A robot's head turns on a small upright gearmotor, and this piece must hold that gearmotor at its height and end the swing at 35° each way. Measure from the turning axis and from the deck's top. The gearbox's underside belongs 8.05 mm up, its flat back is 6 mm behind the axis, and its motor barrel, 7.2 mm across with a thin 8.8 mm collar, hangs below it, 4.8 mm to the left. The output arm points rearward between 19.25 and 21.05 mm up; it is 5 mm wide with a round end centred 9 mm from the axis, and pushes with up to 5.5 mN m. A wooden cheek stands 10.5 mm to the right, and the head's foot sweeps round 23.5 mm up. Fifty are needed a year, for dry rooms.

Height and swing can both come from one routed piece of beech behind the gearbox, 21 mm wide, so that it meets the cheek.

Its lower 8.05 mm is 5 mm thick and the rest 3 mm. This makes a 2 mm ledge on which the gearbox stands with its back against the wood.

A notch in the top leaves two horns. At 35° the arm's round end has moved 9 × sin 35° = 5.16 mm sideways, so the notch is 2 × 5.16 + 5 + 0.1 = 15.4 mm wide. Its floor is 1.1 mm below the arm. The arm meets a horn 7.4 mm behind the axis with 0.75 N, which bends the 2.8 mm horn at about 0.4 MPa.

The top, 20.7 mm up, stays 2.8 mm under the foot. The ledge clears the motor barrel by 0.4 mm but overlaps its collar by as much, so it must be eased there by hand.

The part in CadQuery (millimetres):

```python
"""Neck stop. The neck's gearbox stands on its ledge, which sets the head's height; the output arm swings between its two horns.
Drawn lying on its back: x = 0 is in line with the turning axis, y runs up from the deck's top, and z runs forward from the back face, which stands 9 mm behind the axis."""

import math
import cadquery as cq

STRIP_T, BOARD_T, TAPE_T, MOTOR_TAPE_T = 4, 3, 2, 1
ROUTED_R = 1.3
BOX_H = 21.5
DECK_Z = BOX_H / 2 + MOTOR_TAPE_T
STRIP_TOP = DECK_Z + STRIP_T
BOARD_Z = STRIP_TOP + TAPE_T
DECK_TOP = BOARD_Z + BOARD_T
CASE_T = 6
HUB_TOP = 9.5
ARM_W = 5
ARM_PIN_R = 9
FOOT_Z = 44.3
NECK_SWING = 35
STOP_W, STOP_H, STOP_NOTCH, STOP_LEDGE = 21, 20.7, 2.6, 2
LEDGE_H = FOOT_Z - HUB_TOP - CASE_T - DECK_TOP
STOP_GAP = 2 * ARM_PIN_R * math.sin(math.radians(NECK_SWING)) + ARM_W + 0.1

notch = (
    cq.Workplane("XY")
    .center(0, STOP_H)
    .rect(STOP_GAP, 2 * STOP_NOTCH)
    .extrude(BOARD_T + STOP_LEDGE)
    .edges("|Z")
    .fillet(ROUTED_R)
)

stop = (
    cq.Workplane("XY")
    .box(STOP_W, STOP_H, BOARD_T, centered=(True, False, False))
    .union(
        cq.Workplane("XY").box(STOP_W, LEDGE_H, BOARD_T + STOP_LEDGE, centered=(True, False, False))
    )
    .cut(notch)
)

result = stop
```
